Trainees steer a robot to marked points with a pointer. This part is the pointer's stem, and it holds the exchangeable tip.

- Its foot end sits 8 mm deep in a bore of 22.1 mm in a mild steel disc and is welded there.
- Its front end stands 111 mm out of that disc.
- Tips have round shanks of 10 mm. They slide in from the front and are clamped by an M5 screw from the side, with a lock nut on the outside.
- A collision can push the front end sideways with 1,000 N. The stem must not stay bent.
- Hands touch it all day, so no sharp edges.
- 300 a year.

Drawn tube already has the round outside and the hole for the tip, so the stem is just cut to length. I take S235, 22 mm outside and 12 mm inside, because it welds well to the disc.

The length is 8 + 111 = 119 mm. A push of 1,000 N bends it most where it leaves the disc: 111 N m on 953 mm³ gives 116 MPa, half of what the steel bears before it stays bent.

The 5 mm wall also answers the clamping. It gives the M5 thread six turns, so no boss has to be added. The thread sits 17 mm from the front end, which leaves good length of shank on both sides of the screw. The 12 mm bore takes a 10 mm shank easily, and the screw presses it against the far wall, 1 mm off centre.

The ends are faced. The front has a 1 mm chamfer outside for the hands and 0.5 mm inside to lead the shank in.

CAD program (CadQuery, mm):

```python
"""Tool rod: the pointer's stem, along Z. Z counts from the centre of the robot's wrist: the foot end is at 121, the disc's front face at 129 and the front end at 240."""

import cadquery as cq

LEAD_IN = 0.5  # chamfer at every seat and spigot
FLANGE_X = 121
ROD_D = 22
ROD_BORE = 12
ROD_END = 240
ROD_SCREW_X = 223

piece = (
    cq.Workplane("XY", origin=(0, 0, FLANGE_X))
    .circle(ROD_D / 2)
    .circle(ROD_BORE / 2)
    .extrude(ROD_END - FLANGE_X)
)
piece = piece.faces("<Z").edges(cq.selectors.RadiusNthSelector(1)).chamfer(LEAD_IN)
piece = piece.faces(">Z").edges(cq.selectors.RadiusNthSelector(1)).chamfer(1)
piece = piece.faces(">Z").edges(cq.selectors.RadiusNthSelector(0)).chamfer(0.5)

# clamp screw
clamp_screw = (
    cq.Workplane("YZ", origin=(ROD_D / 2, 0, ROD_SCREW_X))
    .circle(5 / 2)
    .extrude(-((ROD_D - ROD_BORE) / 2 + 1))
)

result = piece.cut(clamp_screw)
```
